Last gear of a toy robot's drive, and the sliding half of its overload clutch. It must let go at about 0.1 N m when a child holds the legs. Heights run from the face of the clutch plate toward the spring.

- Clutch plate: 14.5 across. Its hub, 5.4 long, tapers from 6.9 to 6.8; the gear turns and slides on it.
- Six radial ribs on the plate, from radius 5 to 7, 0.6 high, 0.8 wide on top, with 45° flanks.
- Driving pinion: 10 teeth, module 0.5, 20°, shift +0.3, 13 mm away, from −1.4 to 2.8. The reduction is 4.2.
- A 15.8 wheel on the pinion's shaft, from 2.8 to 5.2.
- Spring: 6.6 outside, 5.3 inside, pressing with 10 N at height 6.8.
- Hexagonal shaft through the middle, 4.6 over corners.
- Greased, indoors; 100,000 a year.

The reduction gives 42 teeth, with a shift of −0.3 to suit the pinion. I mould the gear in acetal, since it has to slide on the hub and over the ribs.

Six grooves match the plate's ribs with 0.04 mm of play. Under overload the 45° flanks lift the gear 0.6 mm against the spring, and it drops over the next ribs.

That lift sets the heights. The teeth are 3 mm wide, from −1.2 to 1.8, and reach 2.4 when lifted. They are still fully on the pinion, and 0.4 mm below the neighbouring wheel. To get the teeth so low I sink the plate into a recess 15 across, which leaves 2.2 mm of rim under the tooth roots.

Above the teeth a hub 9.3 across passes the 15.8 wheel with about 0.45 mm to spare. Its bore starts at 6.9 and widens toward the plate, following the taper of the clutch's hub. A 1.2 mm floor carries the spring, with a 4.9 hole for the shaft.

CAD program (FreeCAD, mm):

```python
"""Output gear. It turns and slides on the clutch's hub; the spring presses it on to the clutch's ribs.

Z runs from the spring toward the clutch plate, whose face is at Z = 7.9: a height in the brief is 7.9 - Z.
"""

import math
import FreeCAD as App
import Part
from FreeCAD import Vector

PIN_DRAFT = 0.6
MODULE, PRESSURE_ANGLE, SHIFT, BACKLASH = 0.5, 20, 0.3, 0.06
LONG_TIP = 0.1  # modules: the wheels' teeth are so much longer, and stay in mesh when all play is taken up
BORE_PLAY = 0.1
OUTPUT_TEETH = 42
HEX_AF = 4
OUTPUT_X = (1.1, 6.1, 9.1)  # where the spring bears, wheel from, wheel to
DOGS, DOG_H, DOG_R, DOG_FLANK = 6, 0.6, (5, 7), 45
CLUTCH_X, CLUTCH_HUB_D = (2.5, 7.9), 6.8  # end of its hub, face of its plate


def slope(degrees):
    return math.tan(math.radians(degrees))


def polar(radius, degrees):
    return Vector(radius * math.cos(math.radians(degrees)), radius * math.sin(math.radians(degrees)), 0)


def stud(d, low, high, draft=PIN_DRAFT):
    """A round pin or hole, d across at low; a positive draft narrows it toward high."""
    height, base, way = abs(high - low), Vector(0, 0, low), Vector(0, 0, high - low)
    if draft:
        return Part.makeCone(d / 2, d / 2 - height * slope(draft), height, base, way)
    return Part.makeCylinder(d / 2, height, base, way)


def half_tooth(count, shift, r):
    """Half the angle of an involute tooth at radius r, in radians."""
    pitch, pressure = MODULE * count / 2, math.radians(PRESSURE_ANGLE)
    involute = lambda angle: math.tan(angle) - angle
    return (MODULE * (math.pi / 2 + 2 * shift * math.tan(pressure)) - BACKLASH) / (2 * pitch) + involute(pressure) - involute(math.acos(min(pitch * math.cos(pressure) / r, 1)))


def teeth(count, shift):
    """The outline of an involute spur gear, with a tooth on its X axis."""
    pitch = MODULE * count / 2
    base = pitch * math.cos(math.radians(PRESSURE_ANGLE))
    root, tip = pitch - MODULE * (1.25 - shift), pitch + MODULE * (1 + shift + LONG_TIP)
    half = lambda r: math.degrees(half_tooth(count, shift, r))
    start = max(base, root)
    middle = (start + tip) / 2
    edges = []
    for k in range(count):
        at = lambda r, side: polar(r, 360 * k / count + side * half(r))
        if root < base:
            edges.append(Part.LineSegment(at(root, -1), at(start, -1)).toShape())
        edges.append(Part.Arc(at(start, -1), at(middle, -1), at(tip, -1)).toShape())
        edges.append(Part.LineSegment(at(tip, -1), at(tip, 1)).toShape())
        edges.append(Part.Arc(at(tip, 1), at(middle, 1), at(start, 1)).toShape())
        if root < base:
            edges.append(Part.LineSegment(at(start, 1), at(root, 1)).toShape())
        edges.append(Part.LineSegment(at(root, 1), polar(root, 360 * (k + 1) / count - half(root))).toShape())
    return Part.Face(Part.Wire(edges))


def spur(count, shift, low, high):
    return teeth(count, shift).translated(Vector(0, 0, low)).extrude(Vector(0, 0, high - low))


def dogs(play):
    """Radial ribs on the clutch's face, whose flanks lift the output gear when the legs are held."""
    run, face = DOG_H / slope(DOG_FLANK), CLUTCH_X[1]
    section = [(-0.4 - run - play, face), (0.4 + run + play, face), (0.4 + play, face - DOG_H - play), (-0.4 - play, face - DOG_H - play)]
    inner, outer = DOG_R[0] - 4 * play, DOG_R[1] + 4 * play
    points = [Vector(inner, y, z) for y, z in section]
    rib = Part.Face(Part.makePolygon(points + points[:1])).extrude(Vector(outer - inner, 0, 0))
    return [rib.rotated(Vector(0, 0, 0), Vector(0, 0, 1), 360 * k / DOGS) for k in range(DOGS)]


face, low, high = OUTPUT_X
gear = spur(OUTPUT_TEETH, -SHIFT, low, high).fuse(stud(CLUTCH_HUB_D + 2.5, low, face)).removeSplitter()
gear = gear.cut(stud(2 * DOG_R[1] + 1, CLUTCH_X[1], high, 0))
gear = gear.cut(stud(CLUTCH_HUB_D + BORE_PLAY, CLUTCH_X[0] - 0.2, high, -PIN_DRAFT))
for dog in dogs(0.04):
    gear = gear.cut(dog)
gear = gear.cut(Part.makeCylinder(HEX_AF / math.sqrt(3) + 0.15, high - face, Vector(0, 0, face)))

result = gear.removeSplitter()
Part.show(result)
```
